- Pads the inside of a rigid metal band that crosses the front of the shin just above the ankle.
- The band is a U, 26 mm high and 104 mm wide inside. Its front is flat for 24 mm, then turns back at each side on a 40 mm inner radius.
- The band ends where the turns end. Flat side struts carry on backward from there, flush with its inner face.
- Four M3 threads open on the band's inner face, with screw tips about flush.
- The ankle is up to 80 mm wide.
- Worst push against the shin: 60 N.
- Worn over clothing or skin, indoors, for a session at a time. Make 20 a year.

With 104 mm between the sides and an 80 mm ankle, there are 12 mm a side to share between padding and ease. Foam 5 mm thick leaves 94 mm clear. If the whole 60 N lands on the flat front, 24 × 26 mm, the pressure is about 0.1 N/mm², so the front needs the full thickness.

The piece is a plain strip cut from sheet and formed hot to the U, so it lies in the band without springing off. It has the band's full height and covers the screw tips. Its legs run 9 mm past the band's ends onto the struts, so that the joints between band and struts are covered too.

The part in CadQuery (millimetres):

```python
"""Ankle lining."""

import cadquery as cq

FOAM = 5
ANKLE_IN = 52
SHIN_ROLL_R, SHIN_ROLL_Y = 40, -24
ANKLE_BAND = (-282, -256)
SHIN_LINING_Y = -15
ANKLE_FLAT = ANKLE_IN - SHIN_ROLL_R


def shin_section(half_flat, inner, outer, rear):
    """The U of a band of the shin, between two depths from the frame's inner face, with legs back to y = rear."""
    r_out = SHIN_ROLL_R + outer
    r_in = SHIN_ROLL_R + inner
    x_out = half_flat + r_out
    x_in = half_flat + r_in
    return (
        cq.Workplane("XY")
        .moveTo(-x_out, rear)
        .lineTo(-x_out, SHIN_ROLL_Y)
        .tangentArcPoint((-half_flat, SHIN_ROLL_Y - r_out), relative=False)
        .lineTo(half_flat, SHIN_ROLL_Y - r_out)
        .tangentArcPoint((x_out, SHIN_ROLL_Y), relative=False)
        .lineTo(x_out, rear)
        .lineTo(x_in, rear)
        .lineTo(x_in, SHIN_ROLL_Y)
        .tangentArcPoint((half_flat, SHIN_ROLL_Y - r_in), relative=False)
        .lineTo(-half_flat, SHIN_ROLL_Y - r_in)
        .tangentArcPoint((-x_in, SHIN_ROLL_Y), relative=False)
        .lineTo(-x_in, rear)
        .close()
    )


band = ANKLE_BAND
section = shin_section(ANKLE_FLAT, -FOAM, 0, SHIN_LINING_Y)

result = section.extrude(band[1] - band[0]).translate((0, 0, band[0]))
```
